In a 10:1 planetary gearbox this part carries three planets and drives a pinion with 46 N m, about 180 at peak. Heights count from the mounting face: two taper roller bearings of 35 mm bore have their outer faces at 25 and -26, the lower one held by a 1 mm shim and a circlip, and a 35 mm seal runs between -37 and -30. Below -39 come a 4 mm spacer and a pinion with a 25 H6 bore, 34 long, an 8 mm key and an M8 end screw; rack forces of 1,930 N across and 638 N along the shaft act at -64, 25.5 mm off its axis. The planets, 39.5 mm in diameter, run on a 24 mm radius between 43 and 63 with their thrust washers, on 12 h5 pins 40 long that must come out for repair; a sun of 11.5 mm enters from above down to 42, and the housings leave 84 mm of diameter from 27 up to 76, though the sun's hub, 35 mm across, comes down to 74.5. Make 300 a year.

I make cage and shaft one piece, because a joint between them would have to carry the full 180 N m and still run true. It is turned from tempered 42CrMo4. At the 25 mm shoulder the rack's forces bend it with up to 1,930 x 25 + 638 x 25.5 = 65 N m, about 42 MPa, and four times that at peak. A sharp corner there would raise the stress more than threefold, to over 500 MPa at peak, and the shaft is bent to and fro at every turn: so the corner has a 0.5 mm radius, for which the spacer's chamfer has room. Even so the stress in the corner is about 2.5 times the 42 MPa, or 105, which the tempered steel bears with ease; at peak it is 420, about all that it bears for good.

The cage is 80 mm in diameter. Three milled windows, 48 x 20 mm, leave webs about 11 mm deep between the planets. Each pin slides through a full-size hole in the upper cheek and is tight only in the lower one, reamed 0.03 under; a 6 mm hole below lets a punch drive it out, once the upper bearing, which covers these holes, is drawn off. Each pin hole is held within a 0.04 mm position zone, so that the planets share the load.

The seal's land is hardened and sits 0.03 under the journal, so the lower bearing slips over it. The seats are ground. A 16 mm hole from the top lets the sun in.

The model, in build123d:

```python
"""Carrier shaft. Planet cage and output shaft in one piece."""

import math
from build123d import *

PITCH = {3: 0.5, 4: 0.7, 5: 0.8, 6: 1, 8: 1.25}  # ISO metric coarse
TAP_DRILL = {3: 2.5, 4: 3.3, 5: 4.2, 6: 5, 8: 6.8}
DRILL_POINT = 140
TAP_RUN_OUT = 3  # pitches of drilled hole under a blind thread
REAM_STOCK, REAM_RUN_OUT = 0.2, 1
LEAD_IN = 0.5
GEAR_MODULE = 0.8
SUN_TEETH = 12
PLANET_TEETH = 48
PLANETS = 3
ORBIT_R = GEAR_MODULE * (SUN_TEETH + PLANET_TEETH) / 2
BEARING_D = 35
CONE_W = 18
JOURNAL_D = BEARING_D + 0.01
SHOULDER_D = 42
CUP_ZS = (-8, 7)
CONE_ZS = (CUP_ZS[0] - CONE_W, CUP_ZS[1] + CONE_W)
SHAFT_CLIP_T, SHAFT_GROOVE_D, SHAFT_GROOVE_W = 1.5, 33, 1.6  # DIN 471, 35
SHIM_T = 1
OUTPUT_SHAFT_GROOVE_Z = CONE_ZS[0] - SHIM_T - SHAFT_CLIP_T + SHAFT_GROOVE_W
SHAFT_SEAL_D = 35  # shaft diameter
SEAL_LAND_D, SEAL_NOSE_D, SEAL_LEAD_L = SHAFT_SEAL_D - 0.02, 32, 3.5  # the bearings slip over the land
CAGE_D, CAGE_Z, WINDOW_Z, WINDOW_W, WINDOW_R = 80, (28, 73), (43, 63), 48, 6.5
WINDOW_LEAD = 1  # a turned waist chamfers the windows' edges
SUN_HOLE_D, SUN_HOLE_Z = 16, 40
NEEDLE_BEARING_BORE = 12  # shaft diameter, inside the needles
PIN_D, PIN_L, PIN_FIT, KNOCK_OUT_D = NEEDLE_BEARING_BORE, 40, -0.03, 6  # the h5 pin slides through the upper cheek and is tight only in the lower one
SHAFT_D, SHAFT_END_Z, SHAFT_SHOULDER_Z, SHAFT_THREAD_L = 25, -74.5, -39, 20
SHAFT_SHOULDER_R = 0.5  # eases the stress where the rack's forces bend the shaft most; clears the spacer's chamfer
PINION_SEAT_D = SHAFT_D + 0.02  # n6 in the pinion's H6 bore
KEY_W = 8
KEY_H = 7
KEY_L = 32
KEY_DEPTH = 4
KEY_Z = -57


def on_circle(diameter, count, start=0):
    return [(diameter / 2 * math.cos(a), diameter / 2 * math.sin(a)) for a in (math.radians(start + 360 * k / count) for k in range(count))]


PIN_POINTS = on_circle(2 * ORBIT_R, PLANETS)
PLANET_ANGLES = [360 * k / PLANETS for k in range(PLANETS)]


def chamfered(corners):
    """A closed (diameter, z) outline; a third number at a corner chamfers it by that much."""
    points = []
    for k, (d, z, *size) in enumerate(corners):
        if not size:
            points.append((d, z))
            continue
        for other in (corners[k - 1], corners[(k + 1) % len(corners)]):
            share = size[0] / math.hypot((other[0] - d) / 2, other[1] - z)
            points.append((d + (other[0] - d) * share, z + (other[1] - z) * share))
    return points


def half_section(corners):
    """The sketch of a turned piece, to be revolved about z."""
    with BuildSketch(Plane.XZ) as section:
        with BuildLine():
            Polyline(*[(d / 2, z) for d, z in chamfered(corners)], close=True)
        make_face()
    return section.sketch


def point_length(d):
    return d / 2 / math.tan(math.radians(DRILL_POINT / 2))


def stepped_hole(d, depth, drill, drill_depth, lead=0):
    """A blind hole down from z = 0: d to its depth, then the drill's own size and point."""
    mouth = [(d + 2 * lead, 0), (d, -lead)] if lead else [(d, 0)]
    with BuildPart() as hole:
        revolve(half_section([(0, 0), *mouth, (d, -depth), (drill, -depth), (drill, -drill_depth), (0, -drill_depth - point_length(drill))]), Axis.Z)
    return hole.part


def tapped_hole(m, depth):
    return stepped_hole(m, depth, TAP_DRILL[m], depth + TAP_RUN_OUT * PITCH[m])


def dowel_hole(d, pin_depth, fit):
    return stepped_hole(d + fit, pin_depth + REAM_RUN_OUT, d - REAM_STOCK, pin_depth + 2 * REAM_RUN_OUT, LEAD_IN)


def shaft_groove(z):
    return [(JOURNAL_D, z - SHAFT_GROOVE_W), (SHAFT_GROOVE_D, z - SHAFT_GROOVE_W), (SHAFT_GROOVE_D, z), (JOURNAL_D, z)]


WAIST = [(CAGE_D, WINDOW_Z[0] - WINDOW_LEAD), *[(CAGE_D - 2 * WINDOW_LEAD, z) for z in WINDOW_Z], (CAGE_D, WINDOW_Z[1] + WINDOW_LEAD)]
CARRIER_SHAFT = [
    (0, SHAFT_END_Z), (PINION_SEAT_D, SHAFT_END_Z, 1), (PINION_SEAT_D, SHAFT_SHOULDER_Z), (SEAL_NOSE_D, SHAFT_SHOULDER_Z), (SEAL_LAND_D, SHAFT_SHOULDER_Z + SEAL_LEAD_L),
    (SEAL_LAND_D, OUTPUT_SHAFT_GROOVE_Z - SHAFT_GROOVE_W), *shaft_groove(OUTPUT_SHAFT_GROOVE_Z)[1:], (JOURNAL_D, CONE_ZS[1]), (SHOULDER_D, CONE_ZS[1], LEAD_IN),
    (SHOULDER_D, CAGE_Z[0]), (CAGE_D, CAGE_Z[0], LEAD_IN), *WAIST, (CAGE_D, CAGE_Z[1], LEAD_IN), (SUN_HOLE_D, CAGE_Z[1], LEAD_IN), (SUN_HOLE_D, SUN_HOLE_Z), (0, SUN_HOLE_Z)]

with BuildPart() as carrier:
    revolve(half_section(CARRIER_SHAFT), Axis.Z)
    fillet(carrier.edges().filter_by_position(Axis.Z, SHAFT_SHOULDER_Z - 0.1, SHAFT_SHOULDER_Z + 0.1).sort_by(SortBy.LENGTH)[0], SHAFT_SHOULDER_R)
    for angle in PLANET_ANGLES:  # a window for each planet
        with BuildSketch(Plane.YZ.rotated((0, 0, angle))):
            with Locations((0, sum(WINDOW_Z) / 2)):
                RectangleRounded(WINDOW_W, WINDOW_Z[1] - WINDOW_Z[0], WINDOW_R)
        extrude(amount=CAGE_D, mode=Mode.SUBTRACT)
    with Locations(*[(x, y, CAGE_Z[1]) for x, y in PIN_POINTS]):
        add(dowel_hole(PIN_D, PIN_L, PIN_FIT), mode=Mode.SUBTRACT)
        CounterBoreHole(KNOCK_OUT_D / 2, PIN_D / 2, CAGE_Z[1] - WINDOW_Z[1], CAGE_Z[1] - CAGE_Z[0])  # the upper cheek at full size, and a way in for a punch
    with BuildSketch(Plane.YZ.offset(SHAFT_D / 2 - KEY_DEPTH)):
        with Locations((0, KEY_Z)):
            SlotOverall(KEY_L, KEY_W, rotation=90)
    extrude(amount=KEY_H, mode=Mode.SUBTRACT)
    with Locations(Location((0, 0, SHAFT_END_Z), (180, 0, 0))):
        add(tapped_hole(8, SHAFT_THREAD_L), mode=Mode.SUBTRACT)

result = carrier.part
```
